Please design the pulley that turns a ball screw's nut in a robot's lift. Datum is the nut's upper face, z = 0.

The nut is Ø44 outside and has four M5 threads on a 36 mm circle. A Ø25 shaft slides through it. The belt is 5 mm pitch GT, 15 mm wide, with its middle at z = 3.5. Its motor pulley has 44 teeth, and the nut must turn at 44/48 of the motor's speed. Below, fixed screw heads reach up to z = -6; above the belt, a cover hangs at z = 14.

The pulley also carries a thrust bearing, 30 x 47 x 11 mm, with its underside at z = 9.5. If the load falls, that bearing passes on some 14 kN. It must stay gripped up to 75 °C.

Drive torque peaks near 4 N m, at up to 4,300 rpm. We build 400 a year.

The ratio fixes 48 teeth, 75.3 mm over the tips. The pulley is turned from 6061-T6, light enough for quick reversals, and the teeth are milled afterwards. Its face is 17 mm wide, 2 mm more than the belt, and runs from z = -5 to 12. That leaves 1 mm over the fixed screw heads.

A Ø44 bore, 5 mm deep, centres it on the nut. Four M5 screws clamp a 4 mm web. Their heads sink into 5.5 mm counterbores, so they stay below the bearing.

The bearing sits 3.5 mm deep in a Ø53 hub. Its seat is 0.08 mm under size. Over a rise of 55 °C aluminium outgrows steel by about 0.03 mm at this diameter, so the grip remains. Between the counterbores some 660 mm² still support the bearing: 14 kN gives 21 MPa. The shaft passes through a 25.4 mm bore.

The part in CadQuery (millimetres):

```python
"""Lift pulley. On the screw nut, with a seat for the thrust bearing; z = 0 lies on the nut."""

import math
import cadquery as cq

CLEARANCE = {3: 3.4, 4: 4.5, 5: 5.5, 6: 6.6, 8: 9}
LEAD_IN = 0.5


def polar(radius, angle, centre=(0, 0)):
    return centre[0] + radius * math.cos(math.radians(angle)), centre[1] + radius * math.sin(math.radians(angle))


NUT_D = 44
NUT_PULLEY_HOLES = (36 / 2, 45, 360, 4)
SCREW_NUT_FACE = 78  # the pulley face's height above the underside of the robot's arm, from which LIFT_BELT_Z, LIFT_HUB_TOP and THRUST_Z count too
LIFT_BELT_FIRST, LIFT_BELT_Z, LIFT_BELT_WIDTH = 48, 81.5, 15
BELT_PITCH = 5
BELT_LAND = 0.57
BELT_FLOAT = 2
GROOVE = [(1.98, 0), (1.65, 0.12), (1.47, 0.43), (1.32, 0.99), (1.04, 1.5)]  # half width and depth along the tip radius and the flank
GROOVE_DEPTH = 1.97


def pitch_radius(teeth):
    return BELT_PITCH * teeth / (2 * math.pi)


LIFT_WEB, LIFT_HUB_D, LIFT_HUB_TOP, LIFT_HUB_BORE = 4, 53, 91, 25.4
THRUST, THRUST_Z = (30, 47, 11), 87.5  # 51106
THRUST_FIT = 0.08  # its seat is this much under size, so that the aluminium still grips it when warm


def tip_radius(teeth):
    return pitch_radius(teeth) - BELT_LAND


def face_width(belt_width):
    return belt_width + BELT_FLOAT


def pulley_teeth(teeth, z):
    """A 5GT pulley's outline, with a groove on +x."""
    tip = tip_radius(teeth)
    pitch = [(-u, depth) for u, depth in GROOVE] + [(0, GROOVE_DEPTH)] + GROOVE[::-1] + [(math.pi * tip / teeth, 0)]
    points = [polar(tip - depth, 360 * k / teeth + math.degrees(u / (tip - depth))) for k in range(teeth) for u, depth in pitch]
    outline = cq.Workplane("XY", origin=(0, 0, z)).moveTo(*points[0])
    for middle, end in zip(points[1::2], points[2::2] + points[:1]):
        outline = outline.threePointArc(middle, end)
    return outline.close()


def belt_edges(belt_z, belt_width, zero):
    return belt_z - zero - face_width(belt_width) / 2, belt_z - zero + face_width(belt_width) / 2


low, high = belt_edges(LIFT_BELT_Z, LIFT_BELT_WIDTH, SCREW_NUT_FACE)
top, floor = LIFT_HUB_TOP - SCREW_NUT_FACE, THRUST_Z - SCREW_NUT_FACE

hub = cq.Workplane("XY", origin=(0, 0, high - 1)).circle(LIFT_HUB_D / 2).extrude(top - high + 1)

result = (
    pulley_teeth(LIFT_BELT_FIRST, low)
    .extrude(high - low)
    .union(hub)
    .faces("<Z")
    .workplane(origin=(0, 0, 0))
    .hole(NUT_D, -low)
    .faces("<Z")
    .edges(cq.selectors.NearestToPointSelector((0, 0, low)))
    .chamfer(LEAD_IN)
    .faces(">Z")
    .workplane(origin=(0, 0, 0))
    .hole(THRUST[1] - THRUST_FIT, top - floor)
    .faces(">Z")
    .edges()
    .chamfer(LEAD_IN)
    .faces(">Z")
    .workplane(offset=floor - top, origin=(0, 0, 0))
    .hole(LIFT_HUB_BORE, floor)
    .polarArray(*NUT_PULLEY_HOLES)
    .cboreHole(CLEARANCE[5], 9, floor - LIFT_WEB, floor)
)
```
